The flat heating element under a diffusion pump's boiler lies in four rings of 82, 62, 42 and 22 mm radius, 1,204 mm long in all, and must be pressed evenly upward, through a 1 mm sheet and 3 mm of mica, or it overheats where it lifts. From the rings' centre, four M8 studs stand on a 104 mm circle at 45° to the terminal line, each pressing with 1.2 kN through disc springs of 20 mm outside diameter, and two bare 240 V posts with M4 nuts hang down 80.5 mm along that line and 18.6 mm either side of it. There is room out to 89 mm radius, where the drain sump stands 45° from the terminal line, and 8.2 mm down from the mica, the element runs at up to about 520 °C in air, it is changed from below, and 300 pumps a year are built.

Four studs have to load rings that reach 30 mm beyond them, so this plate must be stiff. The outer ring is 421 mm of the 1,204 and takes 35% of the 4.8 kN, or 1,680 N. The 62 mm ring and its bends to the outer one take another 30%, or 1,450 N, about 12 mm beyond the studs. Treated as a strip bent at the stud circle, 8 mm of steel carries (1,680 × 30 + 1,450 × 12)/(291 × 8²/6) = 22 MPa and gives about 0.007 mm at the outer ring. Half the thickness would give eight times that, and the room allows no more than 8.2 mm.

It sees neither vacuum nor oil, so S355 serves: it is as stiff as stainless and expands less. It is a flat outline, laser cut and then blackened.

The disc is 174 mm across and backs the outer ring, all but about 6 mm at each end. It clears the drain sump by 2 mm, enough for 0.5 mm of play at the studs and 0.6 mm of growth at the rim. The stud holes are 9 mm. Heated by 500 K, the plate grows 14 × 10^-6 × 52 × 500 = 0.36 mm at the studs, within the 0.5 mm of play.

A cut-out 68 mm wide, from 66 mm outward, leaves about 10 mm of air round the live nuts.

CAD program (build123d, mm):

```python
"""Clamping plate."""

from build123d import *

HEATER_R = 82
HEATER_BEND = 10
STUDS = 4
STUD_PCD = 2 * (HEATER_R - 3 * HEATER_BEND)
STACK_D = 174
STACK_HOLE = 9
CLAMP_T = 8
NOTCH_R, NOTCH_W, NOTCH_CORNER = 66, 68, 5  # room for terminals


def bolt_circle(pcd, count):
    """Holes that straddle the centre lines."""
    return PolarLocations(pcd / 2, count, 180 / count)


t = CLAMP_T
d = STACK_D
hole = STACK_HOLE

with BuildPart() as part:
    with BuildSketch():
        Circle(d / 2)
        with Locations((NOTCH_R + NOTCH_W / 2, 0)):
            RectangleRounded(NOTCH_W, NOTCH_W, NOTCH_CORNER, mode=Mode.SUBTRACT)
    extrude(amount=t)
    with bolt_circle(STUD_PCD, STUDS):
        Hole(hole / 2)

result = part.part
```
